In the gripper, a turning M8 x 1.25 steel screw has to swing two cranks at once. The part wanted runs along the screw and moves them.

The screw lies midway between two flat plates, 12.4 mm apart, which are also all there is to stop the part turning. Each crank ends in a round 8 mm across and 12 thick, one on each side of the screw. As the cranks swing, these rounds move 10.3 mm along the screw, and their centres shift between 10 and 11 mm from its axis. They should follow with about 0.1 mm of play, in both directions.

If the motor stalls on closed jaws, each crank pushes back with about 1 kN along the screw. The screw has a dry film and grease; the air may be dusty. We make one a year.

The part rubs on a steel screw and on two cranks, so I choose phosphor bronze, milled from a small block on both sides.

It is 26 x 18 x 12 mm. The 12 mm thickness leaves 0.2 mm to each plate, and the plates keep it from turning. An M8 thread runs through the full 18 mm.

A groove in each side takes a crank's round end. It is 8.1 mm wide for the 0.1 mm of play. The floor lies 5.6 mm from the screw's axis: at its closest the round reaches 6.0, so it never bottoms, and 1.6 mm of bronze remains over the thread. The groove is open outward, which lets the round shift by its 1 mm as the crank swings.

The lips beside the groove are 4.95 mm thick. With 1 kN about 5 mm out, they see 5,000 / (12 × 4.95²/6) = 100 MPa.

The model, in build123d:

```python
"""Drive nut."""

from math import radians, sin, tan
from build123d import *

LINK_THICK = 12
PITCH = {3: 0.5, 4: 0.7, 5: 0.8, 6: 1, 8: 1.25, 10: 1.5, 12: 1.5, 16: 1.5, 20: 1.5, 25: 1.5}  # M12 to M25 are gland threads
Y = Vector(0, 1, 0)
Z = Vector(0, 0, 1)
CUT = Mode.SUBTRACT


def corners(points):
    """A closed chain through corners (x, y, size): a positive size rounds the corner, a negative one chamfers it.
    Gives (point, a point on the arc that leads to it or None)."""
    chain = []
    for k, (x, y, *size) in enumerate(points):
        here, size = Vector(x, y), size[0] if size else 0
        back, on = ((Vector(*points[(k + step) % len(points)][:2]) - here).normalized() for step in (-1, 1))
        half = radians(back.get_angle(on)) / 2
        reach = size / tan(half) if size > 0 else -size
        chain.append((here + back * reach, None))
        if size:
            chain.append((here + on * reach, here + (back + on).normalized() * (size / sin(half) - size) if size > 0 else None))
    return chain


def chained(chain):
    """The face inside a closed chain of lines and arcs."""
    edges = [
        Edge.make_three_point_arc(a, via, b) if via else Edge.make_line(a, b)
        for (a, _), (b, via) in zip(chain[-1:] + chain, chain)
        if (a - b).length > 1e-6
    ]
    face = Face(Wire(edges))
    return face if face.normal_at().Z > 0 else -face


def outline(points):
    return chained(corners(points))


def spots(points, way=Z):
    return [Location(Plane(origin=point, z_dir=way)) for point in points]


def slab(face, z0, z1, mode=Mode.ADD, on=Plane.XY):
    extrude(on * (Pos(0, 0, z0) * face), z1 - z0, dir=on.z_dir, mode=mode)


def drill(places, d, depth, blind=False, tap=False, ream=False, sink=0, recess=None):
    """Holes; a tapped one stands at its major diameter, a blind one ends in the drill's point. recess: (diameter, depth) of a counterbore."""
    mouth = [(sink, 0), (d, (d - sink) / 2)] if sink else [(recess[0], 0), (recess[0], -recess[1]), (d, -recess[1])] if recess else [(d, 0)]
    end, last = [(d, -depth)], (d, -depth)
    if blind and tap:
        last = (d - PITCH[d], -depth - 2 * PITCH[d])
        end += [(last[0], -depth), last]
    tip = (0, last[1] - 0.3 * last[0] * blind)
    cutter = Solid.revolve(Plane.XZ * outline([(across / 2, z) for across, z in [(0, 0), *mouth, *end, tip]]), 360, Axis.Z)
    add([cutter.moved(place) for place in places], mode=CUT)


def tapped_through(places, m, depth):
    drill(places, m, depth, tap=True)


floor, lip, half, mouth, top = 5.6, 13, 9, 4.05, LINK_THICK / 2
side = [(lip, -half), (lip, -mouth), (floor, -mouth, 2.1), (floor, mouth, 2.1), (lip, mouth), (lip, half)]
with BuildPart() as nut:
    slab(outline(side + [(-x, -y, *r) for x, y, *r in side]), -top, top)
    tapped_through(spots([(0, half, 0)], Y), 8, 2 * half)

result = nut.part
```
